Inside a vacuum interrupter, the arc between two contacts throws off metal vapour. Design the screen that catches it before it coats the ceramic tube and makes it conduct.

Positions are from the middle of the tube, positive toward the fixed end.

- Tube: 116 mm long, bore 68 mm. At the middle an inner rib narrows it to 62.1 mm, with a land 6 mm wide; the screen is held there only, insulated from both ends.
- Contacts: 48 mm diameter, 8 mm thick. The fixed face is at +11, the moving face at +2 when open.
- The fixed contact is put in from its own end after the screen.
- From the other end comes a 52 mm guard on the moving stem, whose front edge travels from -25 to -16.
- 20 kA arcs; 12 kV across the open gap; vacuum for the product's life.
- 9,000 a year.

Vapour leaves the gap in all directions, so the screen is a sleeve that reaches well past both contacts: 68 mm long, centred on the rib. It still leaves 24 mm of bare ceramic at each end for insulation.

The outside is 62 mm, a brazing gap of 0.05 mm all round in the rib. Copper shrinks more than ceramic as the braze cools. A 1 mm wall of soft copper yields instead of cracking the tube. It is oxygen-free, so it gives off little gas in the vacuum.

The bore of 60 mm stands 6 mm off the contacts. At the fixed end the wall turns in to a 50 mm hole, which narrows the way out for vapour yet lets the 48 mm contact through. The other end stays open for the 52 mm guard.

The cup needs a blank of about 142 mm, 2.3 times its diameter. That is too much for one draw, so it takes two: to about 80 mm, 1.8 times, and then to 62 mm, 1.3 times. The rims are tumbled smooth, as sharp edges would raise the field.

The part in CadQuery (millimetres):

```python
"""Vapour shield.

z = 0 is the outer face of the turned-in end, which stands at +34 in the tube;
z runs toward the open end, at -34, so against the brief's positive way.
"""

import cadquery as cq

VAPOUR_SHIELD = (62, 68, 1, 50)

size = VAPOUR_SHIELD

d, depth, t, hole = size
shell = (
    cq.Workplane("XY")
    .circle(d / 2)
    .extrude(depth)
    .edges("<Z")
    .fillet(3 * t + t)
    .faces(">Z")
    .shell(-t)
    .faces("<Z")
    .workplane(origin=(0, 0, 0))
    .hole(hole)
)

result = shell
```
